The head plate of a 160 mm square column sticks out 70 mm beyond the column's front and rear faces, and the table is bolted to that overhang. I want it stiffened from below.

Datum is the inner corner where the column's face meets the underside of the plate. The bolts sit 35 mm out from the face and 88 mm to either side of the column's middle, under 30 mm washers, and can slide 16 mm in and out. A spanner must reach them. The stiffeners stand 50 mm to either side of the middle, two in front and two behind.

Each bolt passes on about 220 N, up and down, at every machine cycle. A weld runs along the corner itself. That makes 20 pieces a year, for a dry hall.

The load is light: with the bolt slid fully out, 220 N × 51 mm = 11.2 N·m. On the 92 mm of height that meets the column, 5 mm thick, it makes less than 2 MPa. So this piece is about stiffness, and its shape follows from the weld and the spanner.

A triangular gusset of 5 mm S235 does it. It runs 62 mm out, which leaves 8 mm of the overhang free for a weld round its end, and 100 mm down the column. The inner corner is cut off by 8 × 8 mm to pass over the column's own weld. The tips are left 12 mm wide, since a sharp point would burn away in welding.

At 50 mm from the middle it clears the washers by about 20 mm. It is laser cut flat, needs no further work, and is painted with the pedestal.

The part in build123d (millimetres):

```python
"""Rib, drawn lying flat: from the inner corner, x runs out from the column's face and y points up."""

from build123d import *

RIGHT = (1, 0, 0)
REAR = (0, 1, 0)
UP = (0, 0, 1)
RIB_L = 62
RIB_H = 100
RIB_T = 5


def outline(corners):
    """A sketch through corners (x, y) or (x, y, radius)."""
    with BuildSketch() as sketch:
        with BuildLine():
            Polyline(*[c[:2] for c in corners], close=True)
        make_face()
        for x, y, radius in (c for c in corners if len(c) > 2 and c[2]):
            fillet(sketch.vertices().sort_by_distance((x, y, 0))[0], radius)
    return sketch.sketch


def prism(corners, axis, start, end, mode=Mode.ADD):
    """An outline in (y, z), (x, z) or (x, y), extruded along "x", "y" or "z"."""
    plane, way = {"x": (Plane.YZ.offset(start), RIGHT), "y": (Plane.XZ.offset(-start), REAR), "z": (Plane.XY.offset(start), UP)}[axis]
    extrude(plane * outline(corners), amount=end - start, dir=way, mode=mode)


with BuildPart() as rib:
    prism([(0, -8), (8, 0), (RIB_L, 0), (RIB_L, -12), (12, -RIB_H), (0, -RIB_H)], "z", 0, RIB_T)

result = rib.part
```
